- Connects the metal shell of a motor connector to its central earth contact.
- Contact: a 1.6 mm barrel on the axis; the part is soldered round its rear end.
- Shell: a 13.4 mm bore, which slides over the finished insert from the front.
- Plastic carrier between them: 13.3 mm across at most, and tapered 0.5° to the rear, so near its rear end it can sit 0.1 mm off the bore's axis until its glue sets. Its slot supports the part out to 2.5 mm from the axis, then drops away by 1 mm. At the rim a lengthwise groove, at least 2.1 mm wide, is open from 5.25 mm radius outwards and runs 4.8 mm forwards from the contact's rear end before a cross pin.
- At least 3 N on the shell, for the motor's life, with vibration.
- 12,000 a year.

It has to conduct, spring and take solder, so the choice is phosphor bronze, tinned. It is pierced, blanked and bent from 0.4 mm strip.

An eye of 3.2 mm with a 1.65 mm hole fits over the barrel. From it a foot, 1.8 mm wide, runs out to the rim and turns up into a 3.3 mm leg, which leans outwards to press on the bore. A 1 mm tip bends back inwards, so the shell rides over it instead of catching.

The leg alone would be too stiff, so the foot works as well: beyond 2.5 mm it is free to bend. Foot and leg together give about 0.04 mm per newton. Bends are 1 mm inside.

The spring pushes the loose carrier 0.1 mm away from itself before the glue sets. With a 6 mm foot it would be 0.2 mm larger than the bore, and the 0.1 mm that is left would give only about 2.5 N, which misses the 3 N. So the foot is 6.1 mm long and the spring 0.3 mm larger than the bore: that gives 5 N with the carrier pushed aside, and at most 7.5 N with it central. The bending moment is then about 23 N·mm, or 480 MPa, which hard strip stands.

The part in CadQuery (millimetres):

```python
"""Earth spring."""

import math
import cadquery as cq

SPRING_T, SPRING_W, SPRING_R, SPRING_EYE_D, SPRING_HOLE_D = 0.4, 1.8, 1, 3.2, 1.65  # earth spring
SPRING_LEGS = [(6.1, 0), (3.3, 78), (1, 115)]  # length and heading of foot, leg and lead-in


def polar(r, angle):
    return (r * math.cos(math.radians(angle)), r * math.sin(math.radians(angle)))


def strip(corners, headings, thickness, width, radius):
    """A bent strip whose middle runs through the corners; radius lies inside the bends."""
    inside, outside = [], []
    for corner, before, after in zip(corners, headings[:1] + headings, headings + headings[-1:]):
        reach = thickness / 2 / math.cos(math.radians((after - before) / 2))
        side = cq.Vector(*polar(reach, (before + after) / 2 + 90))
        inside.append(corner + side)
        outside.append(corner - side)

    body = cq.Workplane("XZ").polyline(outside + inside[::-1]).close().extrude(width / 2, both=True)
    for points, bend in ((inside, radius), (outside, radius + thickness)):
        for p in points[1:-1]:
            body = body.edges(cq.selectors.NearestToPointSelector((p.x, 0, p.y))).fillet(bend)
    return body


def spring_path():
    corners = [cq.Vector(0, SPRING_T / 2)]
    for length, heading in SPRING_LEGS:
        corners.append(corners[-1] + cq.Vector(*polar(length, heading)))
    return corners


def make_earth_spring():
    """Bonds the connector's shell to the earth contact; drawn free, 0.3 into the shell's bore, on which it presses with 5 N once it has pushed the loose carrier aside."""
    headings = [heading for _, heading in SPRING_LEGS]
    eye = cq.Workplane("XY").circle(SPRING_EYE_D / 2).extrude(SPRING_T)
    return (
        strip(spring_path(), headings, SPRING_T, SPRING_W, SPRING_R)
        .union(eye)
        .faces("<Z")
        .workplane(origin=(0, 0, 0))
        .hole(SPRING_HOLE_D)
    )


result = make_earth_spring()
```
